This upright plate carries the torch lift of a plasma table. From the middle of its lower edge, four guide blocks, 32 mm wide, sit on its front at x ±78, 112 and 188 mm up, each with four M3 threads on 20 x 25 mm, 4 mm deep. A bracket 32 mm wide moves through it at x −40, and its top rises to 125 mm, the upper end of travel. The screw mount behind has four M5 threads at x −29 and −51, 145 and 173 mm up. A 10 mm base plate and two gussets are welded to the back. A sliding plate passes 6 mm in front of the blocks' seats. A crash puts 155 N m on the blocks. The plate also holds a limit sensor, M12 x 1, at x 40, 153 mm up, and the lower stop, on two M5 screws at x −30 and −50, 209 mm up. Forty are made a year.

Welding will pull this plate out of flat, and four guide blocks need one true plane. So I start from 10 mm mild steel, laser cut to 196 x 234 mm, and mill two seats down to 8 mm after the base and gussets are on. Both are cut in one set-up. Three 5.5 mm holes hold the plate for this.

The left seat ends at a 2 mm high edge, which aligns the blocks on that side. The right seat runs out, so those blocks find their own place before they are tightened. Block holes are 3.6 mm, counterbored from behind to leave 4.5 mm under the heads.

The crash puts 155 N m over 76 mm, about 1 kN on each block. The bracket's slot is 37 mm wide and open below. It ends 0.3 mm above the bracket's highest point, so its top is the upper stop. Threads for a limit sensor and a lower stop are in the same plate.

The part in OpenSCAD (millimetres):

```openscad
// Carriage upright.

$fn = 96;
eps = 0.1;

SIDES = [-1, 1];  // near and far, or front and back
CLEAR_5 = 5.5;

// miniature rail 15
GUIDE_15_BLOCK_W = 32;
GUIDE_15_BOLTS = [20, 25];  // along and across the rail

SENSOR_D = 12;
CARRIAGE_X = -712;
UPRIGHT_T = 8;
UPRIGHT_W = 196;
UPRIGHT_Z = 957;
UPRIGHT_H = 234;
DATUM = 2;
BLOCK_SEAT_W = 34;
UPRIGHT_PLATE = UPRIGHT_T + DATUM;
UPRIGHT_CLAMPS = [[0, 25], [40, 25], [40, 210]];
LIFT_RANGE = [-15, 85];
SCREW_X = CARRIAGE_X - 40;
NUT_Z = 957;
NUT_FLANGE = [40, 30, 10];
NUT_BODY = 30;
MOUNT_Z = 1088;
LIFT_RAIL_X = 78;
LIFT_BLOCK_ZS = [1069, 1145];  // at either stop at least 2.6 of rail stands out of the blocks
BLOCK_HOLE = 3.6;
BLOCK_COUNTERBORE = [6.5, 3.5];
PLATE_H = 235;
PLATE_Z = 960;
PLATE_LIP = 4;
LIFT_STOP = [36, 20, 10];  // the plate's top lip lands on it, in line with the ball screw
LIFT_STOP_SCREWS = 20;
BRACKET_W = 32;
BRACKET_Z = NUT_Z + NUT_FLANGE[2];
LIFT_HOME_X = 40;  // the sensor sees a screw head in the plate 4 before either stop
LIFT_HOME_Z = 1110;

// Hole positions on the upright: x across the table, y up
screw = SCREW_X - CARRIAGE_X;
lift_stop_y = PLATE_Z + PLATE_H - PLATE_LIP + LIFT_RANGE[0] - LIFT_STOP[1] / 2 - UPRIGHT_Z;
BLOCK_SPOTS = [for (s = SIDES, z = LIFT_BLOCK_ZS, i = SIDES, j = SIDES)
    [s * LIFT_RAIL_X + j * GUIDE_15_BOLTS[1] / 2, z - UPRIGHT_Z + i * GUIDE_15_BOLTS[0] / 2]];
MOUNT_SPOTS = [for (s = SIDES, z = [14, 42]) [screw + s * 11, MOUNT_Z + z - UPRIGHT_Z]];
LIFT_STOP_SPOTS = [for (s = SIDES) [screw + s * LIFT_STOP_SCREWS / 2, lift_stop_y]];

BLOCK_DATUM = LIFT_RAIL_X + GUIDE_15_BLOCK_W / 2;
BLOCK_SEATS = [[-BLOCK_DATUM, BLOCK_SEAT_W - BLOCK_DATUM],
               [BLOCK_DATUM - BLOCK_SEAT_W, UPRIGHT_W / 2 + 1]];  // the far one runs out at the edge

module rounded_rectangle(w, h, r) {
    offset(r = r) square([w - 2 * r, h - 2 * r], center = true);
}

module drill(spots, d, depth = UPRIGHT_PLATE + eps) {
    for (p = spots)
        translate([p[0], p[1], -eps]) cylinder(d = d, h = depth + eps);
}

module upright_blank() {
    slot = BRACKET_Z + NUT_BODY + LIFT_RANGE[1] + 0.3 - UPRIGHT_Z;
    linear_extrude(UPRIGHT_PLATE)
        difference() {
            translate([0, UPRIGHT_H / 2]) rounded_rectangle(UPRIGHT_W, UPRIGHT_H, 3);
            // the nut bracket runs in this slot and stops at its top
            translate([screw, 0]) rounded_rectangle(BRACKET_W + 5, 2 * slot, 2);
        }
}

difference() {
    upright_blank();
    for (seat = BLOCK_SEATS)  // milled after welding
        translate([seat[0], -eps, UPRIGHT_T])
            cube([seat[1] - seat[0], UPRIGHT_H + 2 * eps, DATUM + eps]);
    drill(BLOCK_SPOTS, BLOCK_COUNTERBORE[0], BLOCK_COUNTERBORE[1]);
    drill(BLOCK_SPOTS, BLOCK_HOLE);
    drill(MOUNT_SPOTS, CLEAR_5);
    drill([[LIFT_HOME_X, LIFT_HOME_Z - UPRIGHT_Z]], SENSOR_D);
    drill(LIFT_STOP_SPOTS, 5);
    drill(UPRIGHT_CLAMPS, CLEAR_5);
}
```
